The rod of an air gripper ends in this part, which passes 141 N of push and 121 N of pull to a cross pin of 2.96 mm diameter. Taking the pin's axis as datum, the rod's shoulder bears 11 mm behind it, and the rod has an M4 stud 6 mm long. Links 6.5 mm wide, with round ends, swing on the pin on both sides; their inner faces are 6.16 mm apart and they point forward, away from the rod, and turn between 39° and 84° to its axis. When the gripper opens, the part backs into a 9 mm round recess. The rod is tightened at 1.5 N·m. Output is 5,000 a year, for damp workshop air.

The recess allows a body of 8 mm with 0.5 mm to spare all round, so I turn it from 42CrMo4 bar and nickel-plate it.

Two milled flats leave 6 mm between the links, 0.08 mm of play on each side. They run to 4 mm behind the pin, past the links' 3.25 mm end radius, so the links never touch the round body. In front, 3.5 mm from the pin's axis to the end leaves 2 mm of steel beyond the hole.

The pin hole is reamed to 3 mm with 0.3 mm lead-ins. Over the remaining 5.4 mm, 141 N presses with about 9 MPa.

The M4 thread is 7.1 mm deep for the 6 mm stud, so the rod's shoulder seats before the stud bottoms. The drilled core goes 8.2 mm deep. A flat 140° drill point keeps it about 0.7 mm away from the pin hole.

CAD program (build123d, mm):

```python
"""Rod eye."""

from math import radians, tan
from build123d import *

WIDTH = 30
BREAK, LEAD_IN = 0.3, 0.5
TAP_DRILL = {3: 2.5, 4: 3.3, 5: 4.2}
HSS_POINT, CARBIDE_POINT = 118, 140
STEM = 4
EYE_D, EYE_REACH, EYE_END, EYE_FLAT, EYE_THREAD, EYE_DEPTH, EYE_MOUTH = 8, 11, 3.5, 4, 7.1, 8.2, 4.2
WEB_T = 6
PIN_HOLE = 3
EYE_OUTSIDE = [(-EYE_END, EYE_D, LEAD_IN), (EYE_REACH, EYE_D, LEAD_IN)]


def chamfered(outline):
    """The (x, radius) corners of a turned outline. Beyond its ends lie the end faces, toward the axis."""
    ring = [(outline[0][0], 0), *outline, (outline[-1][0], 0)]
    return broken(ring)[1:-1]


def bored(outline):
    """The (x, radius) corners of a bore. Beyond its ends lie the end faces, away from the axis."""
    ring = [(outline[0][0], 2 * WIDTH), *outline, (outline[-1][0], 2 * WIDTH)]
    return broken(ring)[1:-1]


def broken(ring):
    points = []
    for k, (x, d, *size) in enumerate(ring):
        if not size:
            points.append((x, d / 2))
            continue
        along, across = size[0] if isinstance(size[0], tuple) else size * 2
        for x1, d1, *_ in (ring[k - 1], ring[k + 1]):
            points.append((x + along * ((x1 > x) - (x1 < x)), d / 2 + across * ((d1 > d) - (d1 < d))))
    return points


def half_section(outside, inside=None):
    """The sketch that is revolved about x."""
    outer = chamfered(outside)
    inner = bored(inside) if inside else [(outer[0][0], 0), (outer[-1][0], 0)]
    with BuildSketch() as sketch:
        Polygon(*inner, *outer[::-1], align=None)
    return sketch.sketch


def tapped_hole(size, thread, depth, mouth, point=HSS_POINT):
    """The room of a blind tapped hole that goes down from z = 0."""
    r, core = size / 2, TAP_DRILL[size] / 2
    with BuildPart() as hole:
        with BuildSketch(Plane.XZ):
            Polygon((0, 0), (0, -depth - core / tan(radians(point / 2))), (core, -depth), (core, -thread), (r, -thread), (r, r - mouth / 2), (mouth / 2, 0), align=None)
        revolve(axis=Axis.Z)
    return hole.part


with BuildPart() as eye:
    revolve(half_section(EYE_OUTSIDE), Axis.X)
    with Locations(*[Plane((EYE_FLAT, 0, up * WEB_T / 2), x_dir=(1, 0, 0), z_dir=(0, 0, up)) for up in (-1, 1)]):
        Box(EYE_FLAT + EYE_END, EYE_D, EYE_D, align=(Align.MAX, Align.CENTER, Align.MIN), mode=Mode.SUBTRACT)
    with Locations(*[Plane((0, 0, up * WEB_T / 2), z_dir=(0, 0, up)) for up in (-1, 1)]):
        CounterSinkHole(PIN_HOLE / 2, PIN_HOLE / 2 + BREAK, WEB_T, 90)
    with Locations(Plane.YZ.offset(EYE_REACH)):
        add(tapped_hole(STEM, EYE_THREAD, EYE_DEPTH, EYE_MOUTH, CARBIDE_POINT), mode=Mode.SUBTRACT)

result = eye.part
```
